Two gears of a servo turn on one fixed pin, and that pin is what we need, 3,000 a year. Its lower end is zero, heights upward.

From 0 to 3.4 it sits in a 2.00 mm hole in an aluminium deck (6061-T6); the wall to the next bore, which holds a motor with 0.025 mm of room all round, is only 0.5 mm there. The lower gear, bore 2.05 mm, turns at 3.45 to 5.85. The upper gear turns at 5.9 to 11.35 on a bronze bush reamed to 2.00 mm, and should have hardly any play. The pin's top is held in a bronze insert, also 2.00 mm, from 11.5 to a blind end at 13.5. At assembly the pin goes in from above, through the lower gear, into the deck.

At stall the upper gear pushes sideways with 180 N at height 7.5 and 104 N at 10.3, both the same way. Grease is present.

Bending decides the steel. Taken as simply supported over 9.1 mm, the pin feels 124 N at its foot, and 124 N x 4.1 mm / 0.776 mm³ = 655 MPa under the larger load. Hardened 100Cr6 carries that and gives both gears a hard running surface.

Two diameters do all the jobs. The lower 5.85 mm is 2.02 mm thick: a 0.02 mm press in the deck, and still 0.03 mm loose in the lower gear, so it passes through that gear on its way in. For the thin wall that press is heavy: 0.02 / 2.00 = 1% of stretch, where 6061-T6 yields at 276 / 69,000 = 0.4%. The wall gives for good, but far short of the 10% or so at which it would tear, and it still grips the pin. It can bulge by 0.02 mm at most, which the motor's 0.025 mm of room takes up. Above, the pin is 1.992 mm, which gives the bush and the insert 0.008 mm of play.

It is 13.4 mm long and stops 0.1 mm short of the insert's blind end, so it never pushes the case up. Both ends have 0.15 mm chamfers. It is turned from bright wire, hardened, then ground.

The model, in build123d:

```python
"""Middle pin. Its foot is pressed into the deck and carries the lower gear; the top gear runs on the rest."""

from build123d import *

BAY_TOP = 10.3
DECK_Z = 14.9
FACE_GAP = 0.2
REAR_WHEEL_T = 1
PRESS = 0.02
END_PLAY = 0.05
PIN_BORE = 2
PIN_PLAY = 0.008
PIN_CHAMFER = 0.15
INSERT_H = 2
THRUST_H = 0.1
UPPER_BEARING_Z = 21.9
REAR_WHEEL_Z = DECK_Z + FACE_GAP
OUTPUT_GEAR_Z = REAR_WHEEL_Z + REAR_WHEEL_T + FACE_GAP
CEILING_Z = UPPER_BEARING_Z
INSERT_Z = CEILING_Z - THRUST_H
INSERT_TOP = INSERT_Z + INSERT_H
BUSH_Z = OUTPUT_GEAR_Z - THRUST_H
LOWER_PINION_TOP = BUSH_Z - END_PLAY
PIN_D, PIN_FOOT_D = PIN_BORE - PIN_PLAY, PIN_BORE + PRESS
PIN_TOP = INSERT_TOP - THRUST_H
UP = (Align.CENTER, Align.CENTER, Align.MIN)


def circles_at(part, z, d):
    """The round edges of diameter d at height z."""
    return [e for e in part.edges().filter_by(GeomType.CIRCLE) if abs(e.radius - d / 2) < 1e-4 and abs(e.center().Z - z) < 1e-4]


length = PIN_TOP - BAY_TOP
with BuildPart() as pin:
    Cylinder(PIN_FOOT_D / 2, LOWER_PINION_TOP - BAY_TOP, align=UP)
    Cylinder(PIN_D / 2, length, align=UP)
    chamfer(circles_at(pin, 0, PIN_FOOT_D) + circles_at(pin, length, PIN_D), PIN_CHAMFER)

result = pin.part
```
